The nose of a 2.1 kg household robot rests on one trailing roller in a swivelling fork. Taking the roller's axis as datum, the floor is 11.5 mm below, the swivel axis 8 mm ahead, and the fork's cheeks 22.9 mm apart at the datum. The fork closes in 13 mm ahead and 13.4 mm above, and on the swivel axis a boss 7.4 mm across hangs down to 11.5 mm above. A fixed steel pin, 3 mm across, carries the roller, and the owner pulls both out to remove hair. The roller bears 3 N on the level and about 5 N as it climbs a 4 mm door strip. It must swivel easily on hard floors and leave no marks. 100,000 are needed yearly.

PA6 runs dry on a steel pin at these loads, so the roller needs no bush. It is a barrel, 23 across in the middle and 20 at its ends. On a hard floor it touches near one point, and so scrubs little as the fork swivels; a plain cylinder would drag along its whole width.

Its hub is 22.2 long, which leaves about 0.35 at each cheek and little room for hair. The bore is 3.06 in the middle and opens slightly toward both ends, so that the core pins draw out.

Solid, the barrel would sink as it cooled. Ring-shaped pockets from both ends leave a 2 mm web in the middle, a hub and a rim. The pockets can't widen inward, or their cores wouldn't draw out, so the size of the barrel's ends sets the rim's thickness. Ends 16.4 across would leave it 4.5 thick at the crown, over twice the web, and it would sink or form voids just where it rolls. With ends 20 across, the rim is 2.7 thick at the crown and 1 at its ends, and the barrel still touches near one point. The mould parts at the crown, where the diameter is greatest, and needs no slides.

The model, in CadQuery:

```python
"""Caster roller. Its axis, level in use, is z here; z = 0 is its middle."""

import math
import cadquery as cq

RIB_DRAFT = 0.6
SIDES = (1, -1)  # the roller's two ends


def lean(height, angle=RIB_DRAFT):
    return height * math.tan(math.radians(angle))


ROLLER_D = 23
ROLLER_W = 21
ROLLER_PIN_D = 3


def turned(*points):
    """A profile of (radius, z), revolved about z."""
    return cq.Workplane("XZ").polyline(points).close().revolve(360, (0, 0), (0, 1))


half, r, end_r = ROLLER_W / 2, ROLLER_D / 2, 10  # the pockets follow end_r, which keeps the rim thin at the crown
result = (
    cq.Workplane("XZ")
    .moveTo(end_r, -half)
    .threePointArc((r, 0), (end_r, half))
    .lineTo(3.2, half)
    .lineTo(3, half + 0.6)
    .lineTo(0, half + 0.6)
    .lineTo(0, -half - 0.6)
    .lineTo(3, -half - 0.6)
    .lineTo(3.2, -half)
    .close()
    .revolve(360, (0, 0), (0, 1))
)

pin_r = (ROLLER_PIN_D + 0.06) / 2
for s in SIDES:
    pocket = turned((3.3, s * half), (3.5, s), (end_r - 1.2, s), (end_r - 1, s * half))
    bore = turned((0, 0), (pin_r, 0), (pin_r + lean(half + 1), s * (half + 1)), (0, s * (half + 1)))
    result = result.cut(pocket).cut(bore)
```
